- The user of a gripper sets its opening with an M5 × 0.8 set screw, and this part locks the setting.
- Datum: floor of the recess in which it sits, z up, on the screw's axis.
- Recess: 14.2 across, open at the top, its rim at z = 3.4.
- Below the floor: a hole 7.5 across down to z = -7.8, where the cap's own M5 thread begins.
- Screw: its top end stands anywhere from z = 4.9 to z = -5.1, and it must be locked at every setting.
- Thrust on the screw: up to 635 N upward, at each stroke.
- The user tightens it from above with a socket, and reaches the screw's hexagon through it.
- Indoor air, -28 to 80 °C.
- One per gripper, 300 a year.

At the smallest opening the screw's end lies 5.1 mm below the floor, where an ordinary nut would hold no thread. This nut therefore has a threaded sleeve, 7.2 mm across and 7.5 mm long, that goes down into the hole. At the lowest setting it still overlaps the screw by 2.4 mm, about two full threads after the chamfers, which is its weakest condition.

- The sleeve's wall is 1.1 mm outside the thread, and it clears the hole by 0.15 mm all round.
- The hexagon is 9.5 mm across flats. It leaves 1.6 mm at the corners for a thin socket.
- At 3.2 mm high, the head stays 0.2 mm below the recess's rim.
- Sleeve, seat and thread are turned in one chucking, so the seat is square to the thread and the nut pulls evenly. Free-cutting steel 11SMnPb30 suits the long, thin-walled thread; zinc protects it.

CAD program (CadQuery, mm):

```python
"""Lock nut. z = 0 is the face that bears on the floor of the recess."""

import math
import cadquery as cq

EDGE = 0.3                      # edge break and lead-in
MOUTH = 0.4                     # a hole's chamfer is this much wider than the hole
STUD_D = 5
NUT_AF = 9.5
NUT_H = 3.2
NUT_BEVEL = (0.85, 0.5)
SLEEVE_D = 7.2
SLEEVE_L = 7.5


def hexagon(z, across, depth):
    """A hexagon prism, from z down."""
    return (
        cq.Workplane("XY", origin=(0, 0, z))
        .polygon(6, across / math.cos(math.pi / 6))
        .extrude(-depth)
    )


NUT_R = NUT_AF / 2 / math.cos(math.pi / 6) + 0.02
NUT_OUTSIDE = [(SLEEVE_D / 2 - EDGE, -SLEEVE_L), (SLEEVE_D / 2, EDGE - SLEEVE_L), (SLEEVE_D / 2, 0), (NUT_R - NUT_BEVEL[0], 0), (NUT_R, NUT_BEVEL[1]),
               (NUT_R, NUT_H - NUT_BEVEL[1]), (NUT_R - NUT_BEVEL[0], NUT_H)]
NUT_INSIDE = [((STUD_D + MOUTH) / 2, -SLEEVE_L), (STUD_D / 2, MOUTH / 2 - SLEEVE_L), (STUD_D / 2, NUT_H - MOUTH / 2), ((STUD_D + MOUTH) / 2, NUT_H)]

result = (
    cq.Workplane("XZ")
    .polyline(NUT_OUTSIDE + NUT_INSIDE[::-1])
    .close()
    .revolve(360, (0, 0, 0), (0, 1, 0))
    .intersect(hexagon(NUT_H, NUT_AF, NUT_H + SLEEVE_L))
)
```
